Motor drives on a transformer's output make high-frequency noise. A conducting screen between the windings must catch it and lead it to earth.

- It lies on an insulating bed 106 mm wide and 200 mm deep, with 20 mm corners. The bed is 226 mm high.
- The windings inside and outside it are 205.2 mm high, centred on the bed. The outer one is wound taut over the screen.
- Any closed turn round the core has 3.2 V induced in it.
- An insulating strip 60 mm wide, 0.5 mm thick and as high as the bed is fitted at the middle of the front.
- A 4 mm² copper earth lead joins the inner face at the middle of the rear, over the lowest 15 mm. A notch in the bed, 10 mm wide and 25.4 mm high from its lower end, makes room for it.
- Hot spots reach 220 °C.
- Three coils in each transformer, 400 transformers a year: 1,200 screens.

One turn of soft copper foil, 0.2 mm thick, surrounds the inner winding. It is cut by laser and rolled at the corners to the bed's 20 mm radius, and it is soft enough to lie flat under the next winding.

The turn must cover the winding all round and yet stay open. Its ends overlap by 20 mm at the front, 0.5 mm apart, with the insulating strip between them. The strip reaches 20 mm past the overlap on each side. If the ends touched, about 600 mm of foil with a section of 41 mm² would have only 0.25 mΩ at 20 °C, and 3.2 V could drive about 13 kA through it.

The foil is 205.2 mm high, like the windings, so no turn faces another past its edge. The bed extends 10.4 mm beyond it at each end as insulation. With ten times the section of the earth lead, the foil is not the weak point of the earth path.

The part in OpenSCAD (millimetres):

```openscad
// Electrostatic shield.

$fn = 192;

LEG_W = 70;
STACK = 110;
TURN_PITCH = 7.6;
HALF_LAYER = 12;  // turns on each side of the break in the outer layer
BREAK_H = 3 * TURN_PITCH;  // height of the break
WINDING_H = 2 * HALF_LAYER * TURN_PITCH + BREAK_H;
WEDGE_GAP = 8;
TUBE_T = 2;
SECONDARY_BUILD = 14;
BARRIER_T = 1;
SHIELD_T = 0.2;  // one turn of soft copper foil
SHIELD_LAP = 20;
LAP_STRIP_T = 0.5;
SHIELD_STEP = SHIELD_T + LAP_STRIP_T;
DUCT = 10;  // at front and rear only; in the windows the layers lie on each other

// The outline (half width, half depth, corner radius) after winding on a build and laying in a duct.
function over(outline, build, duct = 0) =
    [outline[0] + build, outline[1] + build + duct, outline[2] + build];

TUBE_IN = [LEG_W / 2 + 1, STACK / 2 + WEDGE_GAP, 3];
TUBE_OUT = over(TUBE_IN, TUBE_T);
SECONDARY_IN = over(TUBE_OUT, 0, DUCT);
SECONDARY_OUT = over(SECONDARY_IN, SECONDARY_BUILD);
BARRIER_IN = over(SECONDARY_OUT, 0, DUCT);
SHIELD_IN = over(BARRIER_IN, BARRIER_T);

// Quarter turn, clockwise from angle a.
function bend(centre, r, a) =
    let (n = ceil($fn / 4))
    [for (i = [0:n]) centre + r * [cos(a - 90 * i / n), sin(a - 90 * i / n)]];

// One face of the foil, at a distance d outside the barrier.
function turn(d) =
    let (x = SHIELD_IN[0], y = SHIELD_IN[1], r = SHIELD_IN[2])
    concat(
        [[SHIELD_LAP / 2, -y - d]],
        bend([-x + r, -y + r], r + d, 270),
        bend([-x + r, y - r], r + d, 180),
        bend([x - r, y - r], r + d, 90),
        bend([x - r, -y - SHIELD_STEP + r], r + d, 0),
        [[-SHIELD_LAP / 2, -y - SHIELD_STEP - d]]
    );

function reversed(points) = [for (i = [len(points) - 1:-1:0]) points[i]];

// An earthed turn between the windings. Its ends lap at the front with a strip between them, or it would be a shorted turn.
module electrostatic_shield() {
    linear_extrude(height = WINDING_H, center = true)
        polygon(concat(turn(0), reversed(turn(SHIELD_T))));
}

electrostatic_shield();
```
